This gear is fixed to the upper arm of a robot, and the forearm's motor drives itself round it. The two arm plates are 14 mm apart. The upper one, 4 mm thick, has a 26 mm bore and three M4 clearance holes on a 50 mm circle, one of them on the arm's centre line beyond the bore. The forearm's 10 mm shaft runs on this axis in a ball bearing, 19 mm outside and 5 mm wide, with a 21 x 1 mm flange. A 26-tooth pinion of module 1 stands 46 mm away, its teeth 1 to 8 mm above the forearm plate. A stop screw's head on that plate, 7 mm across and 4 mm high, circles at 17 mm radius and must end the swing just beyond 0 and 145°. It stands on the forearm's centre line, toward the wrist; at 0° the arm is straight, and seen from the upper plate the forearm folds clockwise. Near 147° the forearm would meet a tie of the upper arm. Peak torque is 8 N m. One a year.

A 46 mm centre distance with 26 teeth leaves 2 x 46 − 26 = 66 teeth. At the peak they carry 8 / 0.033 = 242 N; over 7 mm of mesh, with a form factor of 0.42, that is 82 MPa at the root. Aluminium 7075-T6 stands that at a third of steel's weight, and hard anodising protects the flanks. Bearing seat, spigot and threads are masked for it, as a 30 µm layer would narrow the seat by 30 µm and take up the spigot's play.

The blank is turned with spigot, hub, bearing seat and rim in one chucking, so the teeth run true to the shaft. The 8 mm rim lies toward the forearm with 1 mm of air. A 58 mm hub fills the space to the upper plate and holds three M4 threads, and the spigot centres the wheel in the plate's bore and holds the bearing.

An arc slot in the face, 7.4 mm wide and 4 mm deep, takes the stop screw's head. Its ends are the elbow's stops, so no further part is needed.

The part in CadQuery (millimetres):

```python
"""Elbow wheel. z = 0 is its face toward the forearm, 1 mm above that plate; +x runs along the upper arm, outward beyond the elbow."""

from math import acos, cos, degrees, pi, radians, sin, tan
import cadquery as cq

EDGE = 0.3  # chamfer on turned edges and on seats
SLIP = 0.03
GRIP = 0.01
ELBOW_RANGE = 145
OVERRUN = 2
ELBOW_OVERRUN = 0.2
MODULE, PRESSURE, BACKLASH = 1, 20, 0.08
ELBOW_WHEEL_Z = 66
ELBOW_BRIDGE_H = 13
BEARING_D = 19
BEARING_FLANGE = 21
SEAT = BEARING_D - GRIP
STOP_SLOT_W, STOP_SLOT_DEPTH = 7.4, 4  # arc slots for the stop screws' heads
ELBOW_STOP_R = 17
ELBOW_STOP = (-ELBOW_RANGE - ELBOW_OVERRUN, OVERRUN)
WHEEL_T = 8
PLATE_T = 4
ELBOW_PILOT = 26
ELBOW_HUB = 58
ELBOW_PCD = 50


def polar(r, angle):
    return r * cos(radians(angle)), r * sin(radians(angle))


def gear_outline(teeth):
    """Involute teeth, one of them on +x; the blank gives the tips."""
    pitch = MODULE * teeth / 2
    base, root, tip = pitch * cos(radians(PRESSURE)), pitch - 1.25 * MODULE, pitch + 1.05 * MODULE
    involute = lambda r: tan(acos(min(base / r, 1))) - acos(min(base / r, 1))
    half = lambda r: degrees((pi * MODULE / 2 - BACKLASH) / (2 * pitch) + involute(pitch) - involute(r))
    radii = [root + (tip - root) * k / 5 for k in range(6)]
    outline = cq.Workplane("XY").moveTo(*polar(root, -half(root)))
    for k in range(teeth):
        a, b = k * 360 / teeth, (k + 1) * 360 / teeth
        rise, fall = [polar(r, a - half(r)) for r in radii], [polar(r, a + half(r)) for r in radii[::-1]]
        outline = (
            outline.spline(rise[1:], includeCurrent=True)
            .lineTo(*fall[0])
            .spline(fall[1:], includeCurrent=True)
            .lineTo(*polar(root, b - half(root)))
        )
    return outline.close()


def stop_slot(r, ends):
    start, end = ends
    middle = (start + end) / 2
    inner, outer = r - STOP_SLOT_W / 2, r + STOP_SLOT_W / 2
    return (
        cq.Workplane("XY")
        .moveTo(*polar(outer, start))
        .threePointArc(polar(outer, middle), polar(outer, end))
        .tangentArcPoint(polar(inner, end), relative=False)
        .threePointArc(polar(inner, middle), polar(inner, start))
        .tangentArcPoint(polar(outer, start), relative=False)
        .close()
    )


# wheel, hub and pilot
blank = (
    cq.Workplane("XY")
    .circle(MODULE * (ELBOW_WHEEL_Z + 2) / 2)
    .extrude(WHEEL_T)
    .edges("%CIRCLE")
    .chamfer(EDGE)
    .faces(">Z")
    .workplane()
    .circle(ELBOW_HUB / 2)
    .extrude(ELBOW_BRIDGE_H - WHEEL_T)
    .faces(">Z")
    .edges()
    .chamfer(EDGE)
    .faces(">Z")
    .workplane()
    .circle((ELBOW_PILOT - SLIP) / 2)
    .extrude(PLATE_T)
    .faces(">Z")
    .edges()
    .chamfer(EDGE)
)

# bearing seat, and the wider bore below it
blank = (
    blank.faces(">Z")
    .workplane()
    .hole(SEAT)
    .faces("<Z")
    .workplane()
    .hole(BEARING_FLANGE + 1, ELBOW_BRIDGE_H)
    .edges(cq.selectors.RadiusNthSelector(0))
    .chamfer(EDGE)
    .faces("<Z")
    .edges(cq.selectors.RadiusNthSelector(0))
    .chamfer(EDGE)
)

teeth = gear_outline(ELBOW_WHEEL_Z).extrude(ELBOW_BRIDGE_H + PLATE_T)

result = (
    blank.intersect(teeth)
    .copyWorkplane(cq.Workplane("XY"))
    .polarArray(ELBOW_PCD / 2, 0, 360, 3)
    .circle(4 / 2)
    .cutThruAll()
    .cut(stop_slot(ELBOW_STOP_R, ELBOW_STOP).extrude(STOP_SLOT_DEPTH))
)
```
